Design the piston rod for a gripper's air cylinder of 38 mm bore, 600 a year.

Measure from the top face of the piston. The foot of the rod end must sit at 52 mm. Both neighbours have blind M8 × 1 holes with 11.6 mm of full thread. Between them the rod runs through a rubber seal for a 12 mm rod and a bronze bush with a 12.00 mm bore, over a stroke of 34.75 mm at 150 mm/s.

At 6 bar it carries up to 680 N in push or pull. On opening, the links also pull sideways with up to 170 N, at a pin 23 mm beyond the foot of the rod end. Oil and metal dust from the press shop can reach the upper end.

A seal and a bush rub on this rod, and it screws into a part at each end. I turn it from 42CrMo4, grind it to 11.93 mm and hard chrome it by 0.015 mm a side. The finished 11.96 mm leaves 0.04 mm of play in the bush.

The two ends are alike, so one turning program serves both and the rod cannot go in the wrong way round. Each has a 10 mm stud that stays short of the end of the 11.6 mm thread, so the rod's shoulder seats and fixes the 52 mm.

A 2 mm relief, 6.5 mm across, lets the thread finish before the shoulder. It is the weakest section: 680 N gives 20 MPa, and 170 N × 23 mm gives 145 MPa of bending at the upper end, and about 180 MPa at the piston, if the shoulders help nothing. The alloy steel carries that.

Each end of the running face tapers by 0.4 mm over 1 mm, so the seal's lip is not cut in assembly.

The part in FreeCAD (millimetres):

```python
"""Rod."""

import FreeCAD as App
import Part
from FreeCAD import Vector

RUN = 0.04  # play of running fits
LEAD = 0.4  # lead-in chamfers and broken edges
RELIEF_W = 2
ROD_D, ROD_L, ROD_THREAD, ROD_PITCH, STUD_L, ROD_RELIEF_D = 12, 52, 8, 1, 10, 6.5
CHROME = 0.015  # on the rod's running face
ROD_GROUND_D = ROD_D - RUN - 2 * CHROME


def turned(points):
    """A solid of revolution about Z from (radius, height) corners."""
    corners = [Vector(r, 0, z) for r, z in points]
    outline = Part.makePolygon(corners + corners[:1])
    return Part.Face(outline).revolve(Vector(0, 0, 0), Vector(0, 0, 1), 360)


rod, stud, neck, start = ROD_GROUND_D / 2, ROD_THREAD / 2, ROD_RELIEF_D / 2, 0.8 * ROD_PITCH
end = [(0, -STUD_L), (stud - start, -STUD_L), (stud, start - STUD_L), (stud, -RELIEF_W), (neck, -RELIEF_W), (neck, 0), (rod - LEAD, 0), (rod, 1)]

result = turned(end + [(r, ROD_L - z) for r, z in reversed(end)])
Part.show(result)
```
